- Job: keep swarf from getting under a sliding table along its two long edges.
- The tube below has a flat land from 18.4 to 19.5 mm off centre; from there a 0.5 mm rounding runs out to the tube's edge at 20. The table's underside is 1.0 above that land and its edge is 21 off centre.
- A guide strip's groove takes up the table as far out as 16.7.
- The table is 98 long, with a cover on each end face. Its section can have any lengthwise groove that suits this part.
- It must carry none of the table's 29 kg and add next to no drag, also when the guide strips wear.
- Speed to 1 m/s; dust, fine swarf, 5 to 60 °C.
- Two per table, 12,000 a year.

If this strip were fixed at the right height, it would start carrying the table as soon as the guides wore. So it floats: it hangs in a T-groove and lies on the land by its own weight.

That makes it a constant section, extruded in PA6 and cut to length. The blade is 0.8 mm wide and stands on the 1.1 mm flat of the land, with its outer face where the rounding begins. The head is 1.8 mm wide with 45° shoulders, so it can't drop out when the table is lifted off the tube. The whole section is only 2.4 mm high. Centred 19.1 mm out, the head leaves material in the table on both sides for the groove.

At 96 mm it has 2.0 mm of end play between the end covers. Warmth takes about 0.3 mm of that at 60 °C, and damp takes more: PA6 that is cut dry grows by about 0.7% in room air and 1.3% in damp air, which is 0.7 to 1.2 mm. Together that is about 1.5 mm. With only 0.6 mm of end play, which is enough for warmth alone, the strip could end up nearly 1 mm too long, jam between the covers and drag on the land. Both ends are cut back at 45° toward the tube, so that the strip climbs over a chip or a joint instead of butting against it.

The part in FreeCAD (millimetres):

```python
"""Side scraper 25, for the table's edge at +x.

x runs across from the tube's centre, y along the tube from the table's middle, and z up from the cylinder's mounting face: the land is at z = 38.5.
"""

import FreeCAD as App
import Part
from FreeCAD import Vector
from math import radians, tan

# Tube
tube_h = 38.5
# Table and yoke
table_l = 110
table_w = 42
table_gap = 1
wiper_x = 19.1

END_COVER_T = 6
WIPER = (0.8, 1.8, 0.4, 1.4)  # side scraper: width of blade and head, foot and top of the head over the table's lower edge
WIPER_END = 45  # the lead-in at its ends
yoke_l = table_l - 2 * END_COVER_T


def slope(degrees):
    return tan(radians(degrees))


def both_sides(half):
    return [*half, *((-x, z) for x, z in reversed(half) if x)]


def outline(points):
    return Part.Face(Part.makePolygon([*points, points[0]]))


def wiper_outline():
    """The side scraper floats in its groove: it lies on the tube by its own weight, and takes none of the table's load."""
    (blade, head, foot, top), low = WIPER, tube_h + table_gap
    neck = low + foot
    half = [(blade / 2, tube_h + 0.03), (blade / 2, neck), (head / 2, neck + (head - blade) / 2), (head / 2, low + top)]
    return [(wiper_x + x, z) for x, z in both_sides(half)]


end, top = yoke_l / 2 - 1, tube_h + table_gap + WIPER[3]  # 1 mm at each end leaves room for PA6 to swell in damp air
scraper = outline([Vector(x, -end, z) for x, z in wiper_outline()]).extrude(Vector(0, 2 * end, 0))
side = both_sides([(end - (top - tube_h) * slope(WIPER_END), tube_h), (end, top)])
scraper = scraper.common(outline([Vector(-table_w, y, z) for y, z in side]).extrude(Vector(2 * table_w, 0, 0)))

result = scraper
Part.show(result)
```
